A cryopump's displacer, a 57.7 mm laminate tube filled with bronze screens 40 mm across, needs an upper end that links it to its drive rod and lets all the helium through. From the joint with the tube, where three M3 threads lie on a 46 mm circle, the rod's 11 mm tip ends 3.5 mm up and widens to 12 mm near 14 mm; a 5 × 40 mm grooved pin crosses it at 9 mm, and at the top of the stroke a fixed wall stands 16 mm up. The cylinder's bore is 58 mm, and a seal ring of 56 mm inside diameter lies round the tube's end and must be held down there; the pin pulls and pushes with about 125 N at 72 strokes a minute, near room temperature, and is driven out at each overhaul. Output is 400 pumps a year, with one such end in each.

This end sits at the warm side of the displacer, where conduction does no harm, so it can be aluminium, turned from bar.

It is 57.4 mm across. Centred, that leaves 0.3 mm to the bore, twice the tube's own gap, and covers the seal ring by 0.7 mm all round. Only the M3 screws place it on the tube, and their 3.4 mm holes let it shift there by 0.2 mm. But the rod is guided on the bore's axis, and where it is 12 mm thick it has only 0.1 mm of play in the end's 12.2 mm socket. So the end keeps about 0.2 mm to the bore and covers the seal ring by about 0.6 mm. The tube takes up the other 0.1 mm of the shift within its own gap of 0.15 mm, and the laminate still touches the cylinder before the metal does. A thickness of 15 mm leaves 1 mm to the wall above, and the screw heads are sunk for the same reason.

The rod enters a 12.2 mm socket, 12 mm deep. The pin is driven into a 5 mm hole from one side, and a 3 mm hole opposite takes the punch that drives it out.

Four 4.5 mm gas holes lie on a 27 mm circle, away from the pin's line, with almost 7 mm of metal between. They open into a recess 35 mm wide and 1 mm deep, which spreads the gas over the screens. The rim round the recess keeps the screens in place.

The part in OpenSCAD (millimetres):

```openscad
// Displacer top.

$fn = 192;

BORE_1 = 58;
TOP_T = 15;
TOP_PCD = 46;
PIN_L = 40;
PIN_SUNK = 2;
PACK_1_D = 40;
LEDGE = 2.5;
SOCKET = 12;
PIN_IN = 6;
ROD_D = 12;
SINK_M3 = 3.5;
THIRDS = [0, 120, 240];
eps = 0.01;

module disc(d, z0, z1) {
    translate([0, 0, z0])
        cylinder(d = d, h = z1 - z0);
}

module on_circle(pcd, angles) {
    for (a = angles)
        rotate([0, 0, a])
            translate([pcd / 2, 0, 0])
                children();
}

module pointed_hole(d, depth) {
    rotate_extrude()
        polygon([[0, 0], [d / 2, 0], [d / 2, depth], [0, depth + 0.3 * d]]);
}

// The seat of a displacer pin, and a hole for the punch that drives it out.
module pin_holes(z) {
    seat = PIN_SUNK + PIN_L + 1;
    translate([0, -BORE_1 / 2, z])
        rotate([-90, 0, 0])
            pointed_hole(5, seat);
    translate([0, BORE_1 / 2, z])
        rotate([90, 0, 0])
            cylinder(d = 3, h = BORE_1 - seat);
}

module top_holes() {
    on_circle(TOP_PCD, THIRDS) {
        disc(3.4, -eps, TOP_T + eps);
        disc(6.5, TOP_T - SINK_M3, TOP_T + eps);
    }
    on_circle(27, [-30, 30, 150, 210])
        disc(4.5, -eps, TOP_T + eps);
}

difference() {
    disc(BORE_1 - 0.6, 0, TOP_T);
    disc(PACK_1_D - 2 * LEDGE, -eps, 1);
    disc(ROD_D + 0.2, TOP_T - SOCKET, TOP_T + eps);
    top_holes();
    pin_holes(TOP_T - PIN_IN);
}
```
